Please design the lid under a hobby servo. Take the centre of its rim as datum, z up, x toward the lead.

It closes a body 40.5 × 20 outside and 38.1 × 17.6 inside, whose corner posts have a radius of 2.2 about the screws. Four screws at (±18, ±7.75) come from below and clamp the whole case. They are 2 × 32, with heads 3.8 across and 1.7 high, and their tips must reach z 27.3.

Inside, a circuit board 17.2 wide, from x −1 to 18.7, needs carrying with its underside at z 3.8. The motor, 17 across at x −10.15, dips to z −1.8. Its tail, 4.5 across, ends at z −2.8; its tags at y ±6 reach z −3.4. A soft grommet leaves the +x end, centred at z −0.2. Its neck is 6.2 × 3.3 and must be gripped; the flange inside is 7.2 wide.

Nothing may hang lower than z −8. We need 200,000 a year, for dry, dusty use.

A shallow box in PBT-GF30, moulded in two plates that part at the rim, does all this in one piece. It is 5.4 high with 1.2 walls, which puts its inner floor at z −4.2, 0.8 below the motor's tags.

The screws' length fixes where their heads bear: z 27.3 − 32 = −4.7. That calls for recesses 0.7 deep in the underside. They are open at the corners, and the heads stand 1.0 proud as feet, at z −6.4.

Four rails rise 3.8 above the rim and carry the board by its long edges. End lips, 0.9 high and tapered, find the body with 0.05 play a side; at the lead they stop short of the grommet's flange. The opening shared with the body is 5.9 × 2.8, so it squeezes the neck. Two arcs stand 0.2 off the end of the motor's tail to catch it in a knock.

The model, in CadQuery:

```python
"""Bottom lid. Origin: the middle of its underside, z up, so the rim lies at z 5.4.

LID_Z, SEAM_Z, BOARD_Z and GROMMET_Z count from the ground under the screw heads.
"""

import math
import cadquery as cq

CASE_L, CASE_W, CASE_R = 40.5, 20, 1
LID_H = 5.4
LID_EDGE_R = 0.9
SEAM_BREAK = 0.1  # on the rims' outer edges: each seam shows as a fine line
DIMPLE_D, DIMPLE_H, GATE_D = 3.4, 0.25, 1.4  # a ring sunk round the gate's mark, under the middle of the lid
ROOT_R, ROOM_CORNER_R = 0.3, 0.6  # inside corners
WALL = 1.2
DRAFT, LOW_DRAFT, LEAD_DRAFT = 0.6, 1.5, 6  # degrees: tall walls, low steps, lips that lead in
FIT = 0.05  # play a side where mouldings locate each other
LEAD_IN = 0.3
SCREW_X, SCREW_Y = 18, 7.75
SCREW_HEAD_H = 1.7
SCREW_HOLE_D = 2.2
POST_R = 2.2
HEAD_RECESS_R, HEAD_RECESS_H = 2.1, 0.7
LID_Z = SCREW_HEAD_H - HEAD_RECESS_H
SEAM_Z = LID_Z + LID_H
MESH_1 = (0.3, 10, 50, 0.4)  # gear pair at the motor: module, teeth of each, profile shift
MESH_4 = (0.4, 16, 41, 0.15)  # gear pair at the servo's output, likewise; the two centre distances place the motor


def centres(mesh):
    return mesh[0] * (mesh[1] + mesh[2]) / 2


OUTPUT_X = CASE_L / 2 - 10
CENTRE_X = OUTPUT_X - centres(MESH_4)
MOTOR_X = CENTRE_X - centres(MESH_1)  # the axis of the motor and its tail, x -10.15
MOTOR_TAIL_D = 4.5
LIP_T = 0.95
LIP_H = 0.9
LIP_END_Y = 5
LIP_FOOT = 0.15
CRADLE_H, CRADLE_PLAY = 3.3, 0.2  # two arcs in the lid catch the motor's tail in a knock
BOARD_Z = SEAM_Z + 3.8
BOARD_RIB_X = (0.6, 12)
BOARD_RIB_T = 1
GROMMET_Z = SEAM_Z - 0.2
GROMMET_R = 0.5
GROMMET_FLANGE = (7.2, 4.2)
GROMMET_NOTCH = (5.9, 2.8)  # lid and middle case squeeze the neck onto the lead, which relieves its joints
CORNERS = [(sx * SCREW_X, sy * SCREW_Y) for sx in (-1, 1) for sy in (-1, 1)]


def level(z):
    return cq.Workplane("XY", origin=(0, 0, z))


def lean(height, angle=DRAFT):
    return height * math.tan(math.radians(angle))


def turned(*points):
    """A solid of revolution about z from its half section, given as (diameter, z)."""
    return cq.Workplane("XZ").polyline([(d / 2, z) for d, z in points]).close().revolve(360, (0, 0), (0, 1))


def peg(d, start, end, angle=DRAFT):
    """A round boss or core pin, d across at its root, that narrows from start to end."""
    return turned((0, start), (d, start), (d - 2 * lean(abs(end - start), angle), end), (0, end))


def corner_outline(r):
    """The four corners of the case, each rounded with r about its screw and running out past the walls."""
    return (
        cq.Sketch()
        .rarray(2 * (SCREW_X + r), 2 * (SCREW_Y + r), 2, 2)
        .rect(4 * r, 4 * r)
        .reset()
        .vertices()
        .fillet(r)
    )


def room_outline(post_r, inset=0):
    """The inside of the case walls, less the four corner posts."""
    x, y = CASE_L / 2 - WALL - inset, CASE_W / 2 - WALL - inset
    px, py = SCREW_X - post_r, SCREW_Y - post_r
    points = [
        (x, py), (px, py), (px, y), (-px, y), (-px, py), (-x, py),
        (-x, -py), (-px, -py), (-px, -y), (px, -y), (px, -py), (x, -py),
        (x, py),
    ]
    posts = cq.selectors.BoxSelector((-SCREW_X, -SCREW_Y, -1), (SCREW_X, SCREW_Y, 1))
    return (
        cq.Sketch()
        .polygon(points)
        .vertices(">X or <X or >Y or <Y")
        .fillet(ROOM_CORNER_R)
        .reset()
        .vertices(posts)
        .fillet(post_r)
    )


def lip_outline(z, windows, more=0):
    """Lips and ribs in plan: each (x0, x1, y0, y1) and its mirror across the centre line, grown by more all round."""
    outline = level(z)
    for x0, x1, y0, y1 in windows:
        outline = outline.pushPoints([((x0 + x1) / 2, side * (y0 + y1) / 2) for side in (-1, 1)]).rect(
            abs(x1 - x0) + 2 * more, abs(y1 - y0) + 2 * more
        )
    return outline


def grommet_notch(z):
    """The opening for the grommet's neck, in a piece whose origin lies z above the ground under the screw heads."""
    return (
        cq.Workplane("XY")
        .box(2 * (WALL + LEAD_IN), *GROMMET_NOTCH)
        .edges("|X")
        .fillet(GROMMET_R)
        .translate((CASE_L / 2, 0, GROMMET_Z - z))
    )


inner_x, inner_y = CASE_L / 2 - WALL - FIT, CASE_W / 2 - WALL - FIT
lid = (
    level(LID_H)
    .placeSketch(cq.Sketch().rect(CASE_L, CASE_W).vertices().fillet(CASE_R))
    .extrude(-LID_H, taper=DRAFT)
    .faces("<Z")
    .edges()
    .fillet(LID_EDGE_R)
    .faces(">Z")
    .edges()
    .chamfer(SEAM_BREAK)
)
lid = lid.cut(
    turned((GATE_D, 0), (DIMPLE_D, 0), (DIMPLE_D - 2 * DIMPLE_H, DIMPLE_H), (GATE_D + 2 * DIMPLE_H, DIMPLE_H))
)

# the hollow, with a step at each corner over the screw's head
step = HEAD_RECESS_H + WALL
lid = lid.cut(level(LID_H).placeSketch(room_outline(POST_R)).extrude(step - LID_H, taper=DRAFT))
well = (
    level(step)
    .placeSketch(room_outline(HEAD_RECESS_R + LIP_T, lean(LID_H - step)))
    .extrude(WALL - step, taper=DRAFT)
    .faces("<Z")
    .edges()
    .fillet(ROOT_R)
)
lid = lid.cut(well)

# recesses for the screw heads, open at the corners
lid = lid.cut(level(0).placeSketch(corner_outline(HEAD_RECESS_R)).extrude(HEAD_RECESS_H, taper=LOW_DRAFT))
screw_hole = peg(SCREW_HOLE_D + 2 * lean(LID_H), LID_H, HEAD_RECESS_H)
for x, y in CORNERS:
    lid = lid.cut(screw_hole.translate((x, y, 0)))
lid = lid.cut(grommet_notch(LID_Z))

# lips that locate it, and four rails that carry the board
lip_y = GROMMET_FLANGE[0] / 2 + LEAD_IN
ends = [(-inner_x, LIP_T - inner_x, lip_y, LIP_END_Y), (inner_x - LIP_T, inner_x, lip_y, LIP_END_Y)]
rails = [(x - BOARD_RIB_T / 2, x + BOARD_RIB_T / 2, inner_y - LIP_T, inner_y) for x in BOARD_RIB_X]
lid = lid.union(lip_outline(WALL, ends + rails, LIP_FOOT).extrude(LID_H - WALL, taper=DRAFT))
lid = lid.union(lip_outline(LID_H, ends).extrude(LIP_H, taper=LEAD_DRAFT))
lid = lid.union(lip_outline(LID_H, rails).extrude(BOARD_Z - SEAM_Z, taper=DRAFT))

# two arcs round the motor's tail
bore, foot = MOTOR_TAIL_D + 2 * CRADLE_PLAY, CRADLE_H - 2 * LEAD_IN
slope = 2 * lean(CRADLE_H - WALL)
arcs = turned(
    (bore, WALL), (bore + 2 * LIP_T, WALL), (bore + 2 * LIP_T - slope, CRADLE_H), (bore + slope, CRADLE_H)
).intersect(level(WALL).rect(2 * MOTOR_TAIL_D, MOTOR_TAIL_D - LIP_T).extrude(CRADLE_H - WALL, taper=DRAFT))
lid = lid.union(arcs.translate((MOTOR_X, 0, 0)))
lead = turned((0, foot), (bore, foot), (bore + 2 * LEAD_IN, CRADLE_H), (0, CRADLE_H))
lid = lid.cut(lead.translate((MOTOR_X, 0, 0)))

result = lid
```
